On the outside of a robot's link there is a round opening, 204 mm across, through which a fitter tightens the screws of the elbow's reducer. Close it against chips and wood dust, and against fingers.

The opening lies in a milled round recess of 245 mm diameter, on the same centre and at least 6 mm deep. The flat ring between them is cast iron, 18 mm thick. Behind it is an empty, unpressurised room; the reducer has its own seals. The link swings at up to 115°/s, so nothing may rattle or work loose. Apart from a knock from a passing hose there is no load.

It comes off perhaps once in the robot's life. Quantity: 3,000 a year.

This is a lid over a dry room, so it needs neither gasket nor shape. A flat disc of 3 mm S235 is stiff enough to lie still on the ring and to take a knock.

Its diameter is 244 mm, half a millimetre clear of the recess all round. The recess centres it while the screws go in, and its edge lies below the surface, where a hose cannot catch it. It overlaps the opening by 20 mm.

Three M6 screws on a 226 mm circle hold it. They get thread locker, because screws that clamp only 3 mm of painted sheet can work loose on a moving link. Three points always seat on a flat ring, and the circle runs near the middle of the iron, which is thick enough for blind threads. The 6.6 mm holes keep 5.7 mm of steel to the edge.

The disc is laser cut with its holes and painted. The equal spacing lets it go on in any of three positions.

The part in CadQuery (millimetres):

```python
"""Head cover."""

import cadquery as cq

CLEAR = {3: 3.4, 4: 4.5, 5: 5.5, 6: 6.6, 8: 9, 10: 11, 12: 13.5, 16: 17.5, 20: 22, 24: 26}
SHEET = 3
HEAD_COVER_R = 122
HEAD_COVER_BOLT_R = 113


result = (
    cq.Workplane("XY")
    .circle(HEAD_COVER_R)
    .polarArray(HEAD_COVER_BOLT_R, 30, 360, 3)
    .circle(CLEAR[6] / 2)
    .extrude(SHEET)
)
```
